- Staff push, pull and steer a switched-off reception robot by this part, at its back.
- It mounts on two upright steel ears, 5 mm thick and 24 mm wide, each with a 6.6 mm hole. The holes are 124 mm apart and level; the ears' rear faces share one plane, which is the datum.
- A plastic cover hides the ears. Its skin lies 30 mm behind the datum at the middle, and it will be holed to suit.
- A hand must fit between part and cover. Nothing may reach more than 130 mm behind the datum.
- Worst load: 100 N in any direction, possibly all at one side.
- Sweaty hands and cleaning agents.
- We need 3,000 a year.

A hand needs a round, smooth grip with room behind it. One bar, bent into a U, gives that without joints.

The bar is 20 mm thick, which fills the palm and fits on the 24 mm ears. Its grip runs 81 mm behind the ears, so 41 mm stays free between bar and cover. The bends have a radius of 40 mm on the centre line, twice the bar's thickness, which this aluminium takes.

It is solid so that each end can be tapped M6, 14 mm deep. The screws come through the ears from inside and stay out of sight.

With 100 N on one leg the root sees 8.1 N m. That is 10 MPa in the bar, and about 810 N in the screw as the leg's end pries on the ear. Grip, not strength, sets the thickness. Black powder coating stands up to hands and cleaning.

The model, in CadQuery:

```python
"""Handle. y runs to the rear and z up. The origin lies midway between the ears' holes, 71 mm in front of the datum, so the ears' rear faces are at y = 71."""

import cadquery as cq

M6 = 6  # tapped holes
PITCH = {M6: 1}
HANDLE_D = 20
HANDLE_X = 62
HANDLE_Y = 152
HANDLE_R = 40
NECK_T = 5
EAR_Y = 66
HANDLE_THREAD = 14


def tapped(start, size, depth):
    """A blind thread, and its drilled core three pitches deeper."""
    core = size - PITCH[size]
    drilled = depth + 3 * PITCH[size]
    return (
        cq.Workplane("XY", origin=start)
        .polyline([(0, 0), (size / 2, 0), (size / 2, depth), (core / 2, depth), (core / 2, drilled), (0, drilled + 0.3 * core)])
        .close()
        .revolve(360, (0, 0, 0), (0, 1, 0))
    )


root = EAR_Y + NECK_T
path = (
    cq.Workplane("XY")
    .moveTo(HANDLE_X, root)
    .lineTo(HANDLE_X, HANDLE_Y - HANDLE_R)
    .tangentArcPoint((HANDLE_X - HANDLE_R, HANDLE_Y), relative=False)
    .lineTo(-HANDLE_X + HANDLE_R, HANDLE_Y)
    .tangentArcPoint((-HANDLE_X, HANDLE_Y - HANDLE_R), relative=False)
    .lineTo(-HANDLE_X, root)
)
handle = cq.Workplane("XZ", origin=(HANDLE_X, root, 0)).circle(HANDLE_D / 2).sweep(path)
for x in (HANDLE_X, -HANDLE_X):
    handle = handle.cut(tapped((x, root, 0), M6, HANDLE_THREAD))

result = handle
```
